In an air conditioner for sealed electronics cabinets, eight level copper tubes carry boiling refrigerant. This part spreads their cold to the cabinet air. From the coil's centre, y runs back and z up, in mm.

- **Heat:** at least 300 W, from about 97 m³/h of air entering at 35 °C to tubes at 8 °C. Provide at least 0.35 m² of surface.
- **Tubes:** pushed in at 5.8 diameter, then expanded to 6.0. From the bottom they lie at z = -42 to 42 in steps of 12, with y alternating +8 and -8.
- **End plates:** inner faces 112.65 apart.
- **Probe:** 4 diameter, pushed 15 in from one end at y = -8, z = 6.
- **Air seal:** a foam bar at z = 42 to 52 must be pressed by the rear face. Its free surface is at y = 12.3.
- **Room:** z = -50.5 to 54, y = -25 to 16.
- **Water:** must run down into a tray below.
- **Quantity:** 3,000 a year.

The surface has to fit between end plates 112.65 apart, so I use many thin plates. There are 76, each 30 x 100 x 0.15, at 1.5 pitch. Less the holes and the expanded collars, they give 76 x 2 x 2,737 mm² = 0.416 m².

The air cools by about 10 K, so it averages some 22 K above the tubes. The plates must then pass 300 / (0.416 x 22) = 33 W/m²K. Smooth flow in the 1.35 mm gaps gives roughly 7.5 x 0.026 / 0.0027 = 72, which leaves margin for fin losses.

Aluminium 3003 conducts well and is soft enough to draw collars. The collars set the pitch without spacers and hold the tubes along the whole pack. Their 5.92 bore lets a 5.8 tube slide in, and expansion to 6.0 then stretches them tight. A 6.0 bore would close the play but have no grip, and an air gap of only 0.01 mm round the tubes would cost about 7 K of the 22.

All plates but the last are alike, so one press tool makes 225,000 a year. The 4.1 probe hole therefore runs right through. The last plate has the same holes but no collars, which would stand 1.35 mm into the end plate; a plain piercing tool makes these 3,000. The plates stand upright to drain, and their rear edges press 2.7 mm into the foam.

The part in build123d (millimetres):

```python
"""Fin pack. Stacked along z; the collars space the fins, and the tubes are expanded into them.

Here x is the brief's y (back) and y is the brief's z (up), both from the coil's centre;
z runs along the tubes from one end of the pack.
"""

from build123d import *

PLAY = 0.1  # of the probe in its hole
EVAP_D = 30
EVAP_H = 100
EVAP_TUBES = [(8 * (-1) ** k, 12 * (k - 3.5)) for k in range(8)]  # a zigzag from the bottom up, in y and z
PLATES, PLATE_T, PLATE_PITCH = 76, 0.15, 1.5
PACK_L = (PLATES - 1) * PLATE_PITCH + PLATE_T
PROBE = (-8, 6)
PROBE_D = 4
COLLAR_BORE = 5.92  # as pressed; the tubes slide in at 5.8 and stretch it to 6.0
ON_FLOOR = (Align.CENTER, Align.CENTER, Align.MIN)

with BuildPart() as pack:
    with Locations(*[(0, 0, k * PLATE_PITCH) for k in range(PLATES)]):
        Box(EVAP_D, EVAP_H, PLATE_T, align=ON_FLOOR)
    with Locations(*EVAP_TUBES):
        Cylinder(COLLAR_BORE / 2 + PLATE_T, PACK_L, align=ON_FLOOR)
    with BuildSketch():
        with Locations(*EVAP_TUBES):
            Circle(COLLAR_BORE / 2)
        with Locations(PROBE):
            Circle((PROBE_D + PLAY) / 2)
    extrude(amount=PACK_L, mode=Mode.SUBTRACT)

result = pack.part
```
